Couples a servo motor to a planetary reducer in a robot's shoulder.

- Datum: the reducer's rear face, z = 0, with its axis. It has a 56 mm pilot, 4 mm high, and four M5 threads on an 82 mm circle, at 0° and every 90°.
- Motor: face at z = 32, 100 mm square, 95 mm pilot 3 mm high, four 9 mm holes on a 115 mm circle at 45°. It weighs 4.7 kg and peaks at 9.5 N m.
- Between them turns a clamp hub, 44 mm across, from z = 6 to 22. Its M6 screw lies 14 mm above the axis at z = 14 and is tightened from the side with the motor in place.
- The joint to the motor must be sealed, as the reducer holds grease.
- A cover's M5 spacer is screwed in from below, 22 mm toward the key's side at z = 16; an M5 cable clip from the opposite side, 35 mm below the axis at z = 6.
- 600 a year.

Motor and reducer shafts must line up, so both seats are bored in one set-up, in a 110 mm square of 6061 plate, 32 mm thick.

- The 56 mm bore runs right through: it fits the reducer's pilot and leaves 6 mm round the clamp hub.
- The motor's 95 mm seat is 3.1 mm deep, so the motor bears on its flange and not on the pilot's end.
- In that seat's floor lies a groove for a 60 × 3 O-ring, 2.3 mm deep. Its outer edge is at radius 34, inside the screw heads at 36 to 46, so no screw hole bypasses the seal.
- The M5 heads are sunk to leave 15 mm of grip; the motor then covers them.
- The motor's M8 threads are 20 mm deep, in the corners.
- A 12 mm side hole in line with the clamp screw admits the key. It is tapped M12 and closed with a set screw.

CAD program (CadQuery, mm):

```python
"""Motor adapter. The reducer's rear face, the brief's z = 0, is at z = 108 here; x points to the key's side and y down."""

import cadquery as cq

BRACKET_Z, BRACKET_T, BRACKET_CHIN = 30, 22, 80
ADAPTER_Z, ADAPTER_T, ADAPTER_SIZE, ADAPTER_ROUND, ADAPTER_BORE, ADAPTER_CIRCLE, ADAPTER_GRIP = 108, 32, 110, 10, 56, 82, 15
GROOVE_D, GROOVE_WIDTH, GROOVE_DEPTH = 60, 4, 2.3  # for an O-ring 60 x 3
MOTOR_Z = ADAPTER_Z + ADAPTER_T
MOTOR_PILOT = 95
MOTOR_PILOT_T = 3
MOTOR_CIRCLE = 115
CLAMP_Y = -14
CLAMP_Z = 122
LOOM_CLIP = (-ADAPTER_SIZE / 2, 35, 114)
PILLARS = ((9, BRACKET_CHIN, BRACKET_Z + BRACKET_T / 2), (22, ADAPTER_SIZE / 2, ADAPTER_Z + ADAPTER_T / 2), (-30, BRACKET_CHIN, BRACKET_Z + BRACKET_T / 2))  # places of three cover spacers; only the second is screwed in here
CLEARANCE = {3: 3.4, 4: 4.5, 5: 5.5, 6: 6.6, 8: 9, 10: 11}
LEAD_IN = 0.5

floor = MOTOR_Z - MOTOR_PILOT_T - 0.1
motor_face = cq.Workplane("XY", origin=(0, 0, MOTOR_Z))

# Body with the bore and the motor's pilot, each with a lead-in chamfer
adapter = (
    cq.Workplane("XY", origin=(0, 0, ADAPTER_Z))
    .rect(ADAPTER_SIZE, ADAPTER_SIZE)
    .extrude(ADAPTER_T)
    .edges("|Z")
    .fillet(ADAPTER_ROUND)
    .copyWorkplane(motor_face)
    .circle(ADAPTER_BORE / 2)
    .cutBlind(-ADAPTER_T)
    .copyWorkplane(motor_face)
    .circle(MOTOR_PILOT / 2)
    .cutBlind(floor - MOTOR_Z)
)
adapter = adapter.faces("<Z").edges(cq.selectors.RadiusNthSelector(-1)).chamfer(LEAD_IN)
adapter = adapter.faces(">Z").edges(cq.selectors.RadiusNthSelector(-1)).chamfer(LEAD_IN)

# O-ring groove
adapter = (
    adapter.copyWorkplane(cq.Workplane("XY", origin=(0, 0, floor)))
    .circle(GROOVE_D / 2 + GROOVE_WIDTH)
    .circle(GROOVE_D / 2)
    .cutBlind(-GROOVE_DEPTH)
)

# Adapter screws and motor screws
adapter = (
    adapter.copyWorkplane(motor_face)
    .polarArray(ADAPTER_CIRCLE / 2, 0, 360, 4)
    .cboreHole(CLEARANCE[5], 10, ADAPTER_T - ADAPTER_GRIP)
    .copyWorkplane(motor_face)
    .polarArray(MOTOR_CIRCLE / 2, 45, 360, 4)
    .circle(8 / 2)
    .cutBlind(-20)
)

# Side holes: clamp access, cover spacer and loom clip
adapter = (
    adapter.copyWorkplane(cq.Workplane("YZ", origin=(ADAPTER_SIZE / 2, CLAMP_Y, CLAMP_Z)))
    .circle(12 / 2)
    .cutBlind(-(ADAPTER_SIZE / 2 - 14))
    .copyWorkplane(cq.Workplane("XZ", origin=PILLARS[1]))
    .circle(5 / 2)
    .cutBlind(11)
    .copyWorkplane(cq.Workplane("YZ", origin=LOOM_CLIP))
    .circle(5 / 2)
    .cutBlind(11)
)

result = adapter
```
